One shaft per hoist, 300 a year, takes the output of a gear motor to two toothed belts that pull in opposite directions. Measured from the gearbox's mounting face, it sits in the 15 mm keyed bore of a rigid coupling from 40.5 to 73 mm, carries two keyed 15 mm bore pulleys at 74 to 111 and 112 to 149 mm, and ends in a 15 x 32 x 9 ball bearing at 154 to 163 mm, which is slid on last, after the endless belts. The motor's brake can load it with 20 N m, half to each pulley, with about 800 N of belt pull on each; it turns at up to 750 rpm.

Coupling, pulleys and bearing all have a 15 mm bore, so the shaft needs no steps. I saw it from hardened ground shafting, whose surface already fits the bearing, and only mill the keyseats. With one diameter, pulleys, belts and bearing all go on over the free end.

It runs from 41 to 163 mm, 122 mm long, flush with the bearing's outer side.

Three keyseats, 20 x 5 x 3 mm to DIN 6885, lie in one line at 58, 86 and 124 mm. The coupling's key is loaded most: 20 N m / 7.5 mm = 2,667 N on 15 x 2 mm of its side is 89 MPa, which a C45 key bears. Even if only the 12 mm core under the keyseats counts, 20 N m twists it with 59 MPa. The belts pull against each other, so much of their bending cancels.

The part in OpenSCAD (millimetres):

```openscad
// Pinion shaft, along z; the gearbox's mounting face lies at z = -24.

$fn = 96;
eps = 0.01;

KEY_L = 20;
KEY_W = 5;  // DIN 6885 A for a 15 mm shaft: width, depth in shaft
KEY_DEPTH = 3;
MOUNT_X = -24;
COUPLING_X = MOUNT_X + 8;
COUPLING_SCREW_Z = [20, 50];
PINION_D = 15;
PINION_SPAN = [17, 139];
PULLEY_X = [50, 88];  // front, back

pinion_key_places = [COUPLING_X + COUPLING_SCREW_Z[1], for (x = PULLEY_X) x + 12];

module rounds(d, z0, z1) {
    translate([0, 0, min(z0, z1)])
        cylinder(d = d, h = abs(z1 - z0));
}

module keyseats(d, places) {
    for (z = places)
        translate([d / 2 - KEY_DEPTH, 0, z])
            hull()
                for (end = [-1, 1])
                    translate([0, 0, end * (KEY_L - KEY_W) / 2])
                        rotate([0, 90, 0])
                            cylinder(d = KEY_W, h = KEY_DEPTH + eps);
}

difference() {
    rounds(PINION_D, PINION_SPAN[0], PINION_SPAN[1]);
    keyseats(PINION_D, pinion_key_places);
}
```
